We need a cover for the battery well in the mower's underside, one per machine, 20,000 a year. It keeps hose water out and the battery in, and owners open it with a screwdriver.

Coordinates are from the well's middle, x across the mower. The hull's underside is flat, 72 mm above the ground, with room for a cover 185 mm across and 110 along; stay at least 55 off the ground. Six bosses with holes for 4.2 mm thread-forming screws end flush with it, at (±75, ±30) and (0, ±46).

A foam gasket surrounds the well: 129.6 x 76.4 mm inside, 4 wide and 3 thick, and it seals when squeezed to 2. The battery weighs about 1.05 kg and rests on a foam pad of 76 x 40. In a carton drop, count on 400 N through that pad.

A gasket squeezed by feel would leak or be crushed, so the hatch sets the squeeze itself. Six bosses stand 2 mm above its plate and meet the hull. The owner can tighten the screws fully, and the foam still ends at 2 mm. Where a boss would touch the gasket, it is cut back.

The plate is 168 x 104 mm and 3.5 thick, in glass-filled PA6, which is stiff enough to press evenly between screws. On its outer face five cross ribs, 3 mm deep, and two long ones, 4.5 deep, stiffen it further. They end 62 mm above the ground. Taken as a beam between the long edges, the hatch sees about 40 MPa from the 400 N drop. Only six screws hold it, so the peak is higher and has to be tested.

It is a flat piece with straight holes of 4.6 mm, so a simple two-part mould makes it.

CAD program (OpenSCAD, mm):

```openscad
// Hatch. Its bosses meet the hull, and so set the gasket's squeeze.
// z points up from the plate's outer face, which lies 66.5 above the ground.

$fn = 96;
eps = 0.01;

SIDES = [1, -1];
DRAFT = 0.7;  // the screws' holes
CLEAR = 4.6;  // for 4.2 screws
KEEL_Z = 72;
HATCH = [168, 104];
HATCH_Z = 66.5;
HATCH_T = 3.5;
HATCH_HOLES = [for (x = [-75, 75], y = [-30, 30]) [x, y], [0, -46], [0, 46]];
GASKET = [129.6, 76.4, 4, 3];  // gasket: inside, width, thickness

// A boss or a hole: d across at z = 0, and widening by the draft.
// The root carries the same slope on below z = 0.
module peg(d, length, draft = 0, root = eps) {
    translate([0, 0, -root])
        cylinder(
            h = length + root,
            r1 = d / 2 - root * tan(draft),
            r2 = d / 2 + length * tan(draft)
        );
}

// A rounded oblong drawn up from z = 0, narrowing toward the end by the draft.
module prism(w, h, r, length, draft = 0, root = eps) {
    hull()
        for (a = SIDES, b = SIDES)
            translate([a * (w / 2 - r), b * (h / 2 - r), 0])
                peg(2 * r, length, -draft, root);
}

module gasket_prism(grown, length, draft, root) {
    prism(GASKET[0] + 2 * grown, GASKET[1] + 2 * grown, 6 + grown, length, draft, root);
}

module ribs() {
    mirror([0, 0, 1]) {
        for (x = [-56 : 28 : 56])
            translate([x, 0, 0])
                prism(2.4, 78, 1, 3, 2);
        for (k = SIDES)
            translate([0, k * 39, 0])
                prism(156, 2.4, 1, 4.5, 2);
    }
}

module bosses() {
    translate([0, 0, HATCH_T])
        difference() {
            for (p = HATCH_HOLES)
                translate(p)
                    peg(10, KEEL_Z - HATCH_Z - HATCH_T, -1);
            // the gasket's seat
            gasket_prism(GASKET[2] + 0.2, GASKET[3], -1, root = 1);
        }
}

module hatch() {
    difference() {
        union() {
            prism(HATCH[0], HATCH[1], 10, HATCH_T, 1, root = 0);
            ribs();
            bosses();
        }
        for (p = HATCH_HOLES)
            translate(p)
                peg(CLEAR, 6, DRAFT);
    }
}

hatch();
```
